A machine's air valves hang below its table, on the inner face of a square steel rail. They need a common carrier. Datum: midway between two M6 threads in the rail, 180 mm apart; x runs to the rear, y upward.

- Valve manifold, 130 x 135 mm, on the rail's side of the carrier, centred at x = -38, y = -153 mm. Four M4 screws on 116 x 120 mm, put in from the valve side.
- Its eight tube fittings stick out at the back, within 97 x 43 mm about the same centre.
- Shut-off valve, 60 x 70 mm, on the opposite side, centred at x = 85, y = -85 mm, with two M5 threads 40 mm apart vertically.
- Weight carried: 2.6 kg.
- Oil mist and dust.
- Two a year.

With 2.6 kg to carry, a flat 3 mm sheet of S235 is ample and needs no bends. Laser cutting puts every hole in place in one pass, and a powder coat deals with the oil mist.

The sheet is 240 mm wide and 265 mm high. That holds both valves side by side and leaves 15 mm above the centres of the two 6.6 mm hanging holes. A window of 110 x 60 mm lets the fittings through with at least 6 mm around them, so the manifold lies flat and its tubes leave straight out at the back.

The back is hard to reach once the plate hangs. The manifold's four holes are therefore 5.4 mm, for M4 clinch nuts, and its screws need no spanner behind. The shut-off valve has threads of its own, so two 5.5 mm holes are enough there. Corners are rounded to 5 mm, for the fitter's hands.

CAD program (CadQuery, mm):

```python
"""Valve plate. Its origin is the middle of the lower edge, 250 mm below the brief's datum; z = 0 is the face that lies on the rail."""

import cadquery as cq

BOTH = (-1, 1)
CLEAR = {4: 4.5, 5: 5.5, 6: 6.6, 8: 9, 10: 11, 16: 17}
CLINCH_D = 5.4
TOP_Z = 685
AIR_T = 3
VALVE_PLATE_W, VALVE_PLATE_H, VALVE_PLATE_Y, VALVE_PLATE_Z, VALVE_PLATE_PITCH = 240, 265, 450, 435, 180
VALVES_Y = 412
VALVES_Z = 532
VALVE_WINDOW = (110, 60)
VALVE_BOLTS = (116, 120)
DUMP_Y, DUMP_Z, DUMP_PITCH = 535, 600, 40

DUMP_SCREWS = [(DUMP_Y, DUMP_Z + s * DUMP_PITCH / 2) for s in BOTH]

valves = (VALVES_Y - VALVE_PLATE_Y, VALVES_Z - VALVE_PLATE_Z)

plate = (
    cq.Workplane("XY")
    .center(0, VALVE_PLATE_H / 2)
    .rect(VALVE_PLATE_W, VALVE_PLATE_H)
    .extrude(-AIR_T)
    .edges("|Z")
    .fillet(5)
)
window = (
    cq.Workplane("XY")
    .center(*valves)
    .rect(*VALVE_WINDOW)
    .extrude(-AIR_T)
    .edges("|Z")
    .fillet(5)
)

result = (
    plate.cut(window)
    .faces(">Z")
    .workplane(origin=(0, 0, 0))
    .pushPoints([(s * VALVE_PLATE_PITCH / 2, TOP_Z - VALVE_PLATE_Z) for s in BOTH])
    .hole(CLEAR[6])
    .pushPoints([(y - VALVE_PLATE_Y, z - VALVE_PLATE_Z) for y, z in DUMP_SCREWS])
    .hole(CLEAR[5])
    .faces(">Z")
    .workplane(origin=(*valves, 0))
    .rarray(*VALVE_BOLTS, 2, 2)
    .hole(CLINCH_D)
)
```
